This plate carries the lower cams of a tablet press and its powder feeder; 40 are needed a year. It rests on a pedestal's 224 mm shelf round a 169.9 mm collar, with six M10 screws on 200 mm and a 10 mm dowel, and the cams' feet are 25 mm above the shelf. By radius and angle about the turret axis, the cams take M8 screws at 185 mm (72.5, 77.5, 156, 188, 220, 236, 264, 354.5, 359°) and 212 mm (236, 264°), a 33 mm plug sits at 185 mm/204°, an M12 oiler at 156 mm/75°, a 30 mm dosing ram with its housing below at 185 mm/316°, feeder posts at 277 mm/237° and 315°, a 146 mm feeder column at 405 mm/276°, and two 240 mm rolls, centred at least 79 mm below the cams' feet, rise through at 185 mm/35° and 115° and slide out sideways. The rolls are 43 mm wide. The shelf's screws are spaced evenly from 45°, and its dowel is on the same circle at 195°. From below, two M6 screws hold the plug, 25 mm to either side of its centre along the 90° direction, and four M6 screws hold the dosing housing, 40 mm apart radially and 90 mm across. One M10 screw holds each feeder post at its centre, and three M8 screws on 120 mm hold the column, one of them toward the turret axis.

The pressing force goes through the rolls and passes this plate by, and the cams take the wear. Mild steel is enough, zinc plated against rust. The outline is plasma-cut from thicker plate and stress-relieved, so that it stays flat when it is faced to 25 mm. Facing and boring on the vertical lathe keep the cams' seat square to the collar.

- **Disc:** 450 mm across, which carries the cams' ring of screws.
- **Roll openings:** 220 mm long. At the plate's underside a raised roll is 214 mm long, which leaves 3 mm at each end. They are open at the rim, because a closed window would trap the roll when its unit slides out.
- **Tongue:** the feeder's column stands far outside the disc, so the plate reaches out 485 mm to support its whole foot. Feeder and cams then share one seat on the pedestal.
- **Threads:** those for the dosing housing and the plug are cut 16 mm deep from below and stay blind, so the upper face isn't pierced there.

The part in CadQuery (millimetres):

```python
"""Cam plate."""

from math import atan2, cos, degrees, hypot, radians, sin
import cadquery as cq


def polar(r, angle, about=(0, 0)):
    return about[0] + r * cos(radians(angle)), about[1] + r * sin(radians(angle))


def circle_of(d, count, start=0, about=(0, 0)):
    return [polar(d / 2, start + 360 * k / count, about) for k in range(count)]


def corners(x, y, about=(0, 0)):
    return [(about[0] + i * x, about[1] + j * y) for i, j in ((1, 1), (-1, 1), (-1, -1), (1, -1))]


def pair(x, y):
    return [(-x, y), (x, y)]


def heading(a, b):
    return degrees(atan2(b[1] - a[1], b[0] - a[0]))


PEDESTAL_D = 170
CAM_PLATE_SCREWS = circle_of(200, 6, 45)
CAM_PLATE_DOWEL = [polar(100, 195)]
PITCH_R = 185
TURRET_R = 225
PRE_AT = 35
MAIN_AT = 115
DOSING_AT = 316
ADAPTER_SCREWS = corners(20, 45)
CAM_PLATE_H = 25
LOADING_AT = polar(PITCH_R, 204)
LOADING_D = 33
LOADING_SCREWS = circle_of(50, 2, 90)
OILER_AT = 75
OILER_R = 156
CAM_SCREWS = {name: [polar(PITCH_R, a) for a in angles] for name, angles in
              {"ejection": (156, 188, 220), "fill": (236, 264), "entry": (354.5, 359), "bridge": (72.5, 77.5)}.items()}
LIP_SCREWS = [polar(212, a) for a in (236, 264)]
DOSING_RAM_D = 30
FEEDER_TURN = 6
FEEDER_POSTS = pair(175, -215)
FEEDER_COLUMN = (0, -405)
COLUMN_SCREWS = circle_of(120, 3, 90)


def turned(points, angle):
    """Points turned about the plate's centre."""
    return [polar(hypot(*p), heading((0, 0), p) + angle) for p in points]


def from_feeder(points):
    return turned(points, FEEDER_TURN)


def from_dosing(points):
    return turned(around((PITCH_R, 0), points), DOSING_AT)


PITCH = {3: 0.5, 4: 0.7, 5: 0.8, 6: 1, 8: 1.25, 10: 1.5, 12: 1.75, 16: 2, 20: 2.5, 30: 3.5}
CORE = {3: 2.5, 4: 3.3, 5: 4.2, 6: 5, 8: 6.8, 10: 8.5, 12: 10.2, 16: 14, 20: 17.5, 30: 26.5}
CLEAR = {3: 3.4, 4: 4.5, 5: 5.5, 6: 6.6, 8: 9, 10: 11, 12: 13.5, 16: 17.5}
TIGHT = 0.02
CENTRE = [(0, 0)]


def holes(d, at=CENTRE, depth=CAM_PLATE_H):
    """Cutters for holes from the underside."""
    return cq.Workplane("XY").pushPoints(at).circle(d / 2).extrude(depth)


def tapped(d, depth, at=CENTRE):
    """Blind threads from the underside, with the core hole two pitches deeper."""
    return holes(d, at, depth).union(holes(CORE[d], at, depth + 2 * PITCH[d]))


def around(at, pattern):
    return [(at[0] + x, at[1] + y) for x, y in pattern]


feeder = (
    cq.Workplane("XY")
    .polyline([(-200, -90), (-200, -250), (-75, -485), (75, -485), (200, -250), (200, -90)])
    .close()
    .extrude(CAM_PLATE_H)
    .edges("|Z").filter(lambda e: abs(e.Center().y + 250) < 1).fillet(20)
    .edges("|Z and <Y").fillet(30)
    .rotate((0, 0, 0), (0, 0, 1), FEEDER_TURN)
)
plate = cq.Workplane("XY").circle(TURRET_R).extrude(CAM_PLATE_H).union(feeder)

pocket = (
    cq.Workplane("XY")
    .center(PITCH_R + 22, 0)
    .rect(100, 220)
    .extrude(CAM_PLATE_H)
    .edges("|Z").fillet(8)
)
for at in (MAIN_AT, PRE_AT):
    plate = plate.cut(pocket.rotate((0, 0, 0), (0, 0, 1), at))

result = (
    plate
    .cut(holes(PEDESTAL_D))
    .cut(holes(CLEAR[10], CAM_PLATE_SCREWS))
    .cut(holes(10 + TIGHT, CAM_PLATE_DOWEL))
    .cut(holes(LOADING_D, [LOADING_AT]))
    .cut(tapped(6, 16, around(LOADING_AT, LOADING_SCREWS)))
    .cut(holes(CLEAR[12], [polar(OILER_R, OILER_AT)]))
    .cut(holes(CLEAR[8], sum(CAM_SCREWS.values(), LIP_SCREWS)))
    .cut(holes(CLEAR[10], from_feeder(FEEDER_POSTS)))
    .cut(holes(CLEAR[8], from_feeder(around(FEEDER_COLUMN, COLUMN_SCREWS))))
    .cut(holes(DOSING_RAM_D + 2, from_dosing(CENTRE)))
    .cut(tapped(6, 16, from_dosing(ADAPTER_SCREWS)))
)
```
